The front plate of a suction tool holds the cup and carries the works behind it. Depths run inward from its outer face, x along the plate. Cups screw in on the axis by a G1/8 spigot 5.5 mm long with a shoulder 18 mm across, 2.6 mm under a 31 mm disc; a 10 x 1.5 O-ring seals them. The spare cup has the same spigot, but its shoulder is only 14.4 mm across. A filter disc of 8.6 mm lies on the port's floor, at depth 10.6, under a push-in ring for a plain bore of 8.8; together they are 1.1 mm high. A user with a key may reach 8 N·m. Adapters need M3 at x ±26, y ±9.2. The housing joins at depth 11.7, 73.4 x 48.8 mm outside and 70 x 45.8 inside, with M2.5 threads at x ±26.5, y ±19.2. A carrier with two feet 10 mm long, each with cheeks 7.2 mm apart that straddle its seat, stands at depth 9.5 on M2.5 screws at x -16 and 14.5. An M5 elbow with a 3 mm reach sits on the axis at depth 14.5. A lens collar, 3.6 mm across and 0.8 thick, overhangs the joint by 0.8 at y 22.5. The pump's 2 L/min must escape. Make 1,500 a year.

Most neighbours screw into this plate, so it is milled from 6061-T6 in two set-ups, which gives lasting threads without a die, and anodised.

- **Port.** A recess 19 mm wide and 2 deep takes the shoulder and keeps the disc 0.6 mm off the face. The O-ring's dovetail seat is 1.15 mm deep, for 23 % squeeze. Its mouth is 12.5 mm and the ring 13, so the ring stays when cups are changed.
- **Boss.** Its wall reaches a radius of 8.3 mm, under the shoulder. At 8 N·m the thread draws about 3.9 kN, and this lands on 66 mm² in compression, 59 MPa, instead of bending the thinner plate round the boss. The spare cup's smaller shoulder draws 4.2 kN and bears on only 31 mm², at 134 MPa. Most of this lands on the overhanging rim of the O-ring's seat, which sees 74 MPa in shear; 6061-T6 yields at about 276 MPa, and at 160 in shear, so it holds.
- **Inside.** Two ledges 7 mm wide carry the feet. The boss rises on to the elbow's seat.
- **Joint.** A lip 1.2 mm high locates the housing, and a 4.6 x 1.2 mm slot traps the lens collar.
- **Air.** A 3.6 mm hole beside the cup lets the exhaust out.

The part in CadQuery (millimetres):

```python
"""Base. Z runs outward to the cup: the outer face lies at Z = 65, so a depth in the brief is 65 - Z.

The shell is the brief's housing, and the cradle its carrier.
"""

from math import radians, sqrt, tan
import cadquery as cq

SEAM_Z = 53.3  # shell meets base
FACE_Z = 65
SEAM = (36.7, 24.4, 10)
TAPER = 0.7  # the sides lean in toward the cup
FACE_EDGE_R = 1
CORNER_AT, CORNER_SINK_D = (26.5, 19.2), 5.3  # countersunk M2.5 screws
ADAPTER_AT = (26, 9.2)  # M3 holes for multi-cup adapters
VENT_AT, VENT_D = (15, -11), 3.6
RECESS_D, RECESS_Z = 19, 63
PILOT_PLAY, LEAD_IN = 0.05, 0.3
CORNER_BOSS_R = 3
ROOM_R = 35
ROOM_HALF = 22.9
BASE_ROOM_R, BASE_FLOOR_Z = 34.05, 63.2
BASE_LIP_H, BASE_LIP_HALF = 1.2, 9  # the base's pilot in the shell
ADAPTER_BOSS_R, ADAPTER_BOSS_Z = 2.4, 60
PLATEAU_R, PLATEAU_Z = 11.5, 60
PORT_WALL_R = 8.3  # it stands under the cup's 18 mm shoulder, so that tightening only squeezes it: 3.9 kN at 8 N m, on 66 mm2
PORT_BOSS_R, PORT_BOSS_Z = 6.2, 50.5
PORT_D = 9.728
PORT_CORE_D = 8.8
PORT_THREAD_Z, PORT_FLOOR_Z = 56, 54.4
SEAL_SEAT_DEEP = 1.15
SEAL_MOUTH_D, DOVETAIL = 12.5, 60  # the O-ring is 13 across, and stays behind this lip when cups are changed
LENS_COLLAR, LENS_SLOT, LENS_SLOT_DEEP, LENS_BOSS_R = (3.6, 0.8), (4.6, 1.2), 1, 3.4  # the lens's collar, and its slot in the base
CORNER_HOLE_D = 2.9
SHALLOW_R = 2.2
BLIND_EXTRA = 1
LEDGE_Z = 55.5
LEDGE_HALF = 3.5
FOOT_X = (-16, 14.5)
FOOT_THREAD_DEEP = 5.3


def four(at):
    """A place and its mirror images in X and Y."""
    return [(sx * at[0], sy * at[1]) for sx, sy in ((1, 1), (-1, 1), (-1, -1), (1, -1))]


def level(z):
    return cq.Workplane("XY", origin=(0, 0, z))


FOOT_SCREWS = [(x, 0) for x in FOOT_X]
SEAL_FLOOR_D = SEAL_MOUTH_D + 2 * SEAL_SEAT_DEEP / tan(radians(DOVETAIL))


def flatted(z, r, half):
    """The outline of a circle between two flats."""
    x = sqrt(r**2 - half**2)
    return (
        level(z)
        .moveTo(-x, -half)
        .lineTo(x, -half)
        .threePointArc((r, 0), (x, half))
        .lineTo(-x, half)
        .threePointArc((-r, 0), (-x, -half))
        .close()
    )


def room(r, half, bosses, corner, z0, z1):
    """A milled pocket: a circle between two flats, less bosses (places, radius), with the cutter's radius in each corner."""
    path = flatted(z1, r - corner, half - corner).extrude(z0 - z1)
    for places, radius in bosses:
        path = path.cut(level(z1).pushPoints(places).circle(radius + corner).extrude(z0 - z1))
    return path.faces(">Z").wires().toPending().offset2D(corner).extrude(z0 - z1, combine=False)


base = (
    flatted(SEAM_Z, SEAM[0] - SEAM[2], SEAM[1] - SEAM[2])
    .offset2D(SEAM[2])
    .extrude(FACE_Z - SEAM_Z, taper=TAPER)
    .faces(">Z")
    .edges()
    .fillet(FACE_EDGE_R)
)
bosses = [(four(CORNER_AT), CORNER_BOSS_R + 0.2), ([(0, ROOM_HALF)], LENS_BOSS_R)]
base = base.cut(room(BASE_ROOM_R, ROOM_HALF, bosses, SHALLOW_R, SEAM_Z, BASE_FLOOR_Z))
base = base.cut(
    level(SEAM_Z).center(0, ROOM_HALF - LENS_COLLAR[1] / 2).slot2D(*LENS_SLOT).extrude(LENS_SLOT_DEEP)
)

for radius, top in ((PLATEAU_R, PLATEAU_Z), (PORT_WALL_R, LEDGE_Z)):  # the port's boss, with a ledge for each foot of the cradle
    middle = sum(FOOT_X) / 2
    ledges = (
        level(BASE_FLOOR_Z)
        .center(middle, 0)
        .slot2D(2 * (FOOT_X[1] + 1 - middle) + 2 * LEDGE_HALF, 2 * LEDGE_HALF)
        .extrude(top - BASE_FLOOR_Z)
    )
    island = (
        level(BASE_FLOOR_Z)
        .circle(radius)
        .extrude(top - BASE_FLOOR_Z)
        .union(ledges)
        .edges("|Z")
        .filter(lambda e: abs(e.Center().y) > 1 and abs(e.Center().x) < radius)
        .fillet(SHALLOW_R)
    )
    base = base.union(island)

base = base.union(
    level(ADAPTER_BOSS_Z).pushPoints(four(ADAPTER_AT)).circle(ADAPTER_BOSS_R).extrude(BASE_FLOOR_Z - ADAPTER_BOSS_Z)
)

pilot = (
    level(SEAM_Z)
    .circle(ROOM_R - PILOT_PLAY)
    .circle(BASE_ROOM_R)
    .extrude(-BASE_LIP_H)
    .faces("<Z")
    .edges(cq.selectors.RadiusNthSelector(-1))
    .chamfer(LEAD_IN)
    .intersect(level(SEAM_Z).rect(2 * SEAM[0], 2 * BASE_LIP_HALF).extrude(-BASE_LIP_H))
)
base = base.union(pilot)

base = base.union(level(PORT_BOSS_Z).circle(PORT_BOSS_R).extrude(LEDGE_Z - PORT_BOSS_Z))
base = base.cut(level(PORT_BOSS_Z).circle(2.5).extrude(PORT_FLOOR_Z - PORT_BOSS_Z))  # M5 for the elbow
for radius, deep in ((1.25, FOOT_THREAD_DEEP), (1.025, FOOT_THREAD_DEEP + BLIND_EXTRA)):  # M2.5
    base = base.cut(level(LEDGE_Z).pushPoints(FOOT_SCREWS).circle(radius).extrude(deep))

# the O-ring's dovetail seat
base = base.cut(
    level(RECESS_Z - SEAL_SEAT_DEEP).circle(SEAL_FLOOR_D / 2).extrude(SEAL_SEAT_DEEP, taper=90 - DOVETAIL)
)

base = (
    base.copyWorkplane(level(FACE_Z))
    .pushPoints([(0, 0)])
    .hole(PORT_D, FACE_Z - PORT_THREAD_Z)
    .pushPoints([(0, 0)])
    .hole(PORT_CORE_D, FACE_Z - PORT_FLOOR_Z)
    .pushPoints(four(CORNER_AT))
    .cskHole(CORNER_HOLE_D, CORNER_SINK_D, 90, FACE_Z - SEAM_Z)
    .pushPoints(four(ADAPTER_AT))  # M3
    .hole(3, FACE_Z - ADAPTER_BOSS_Z)
    .pushPoints([VENT_AT])
    .hole(VENT_D, FACE_Z - BASE_FLOOR_Z)
    .pushPoints([(0, 0)])
    .hole(RECESS_D, FACE_Z - RECESS_Z)
)

result = base
```
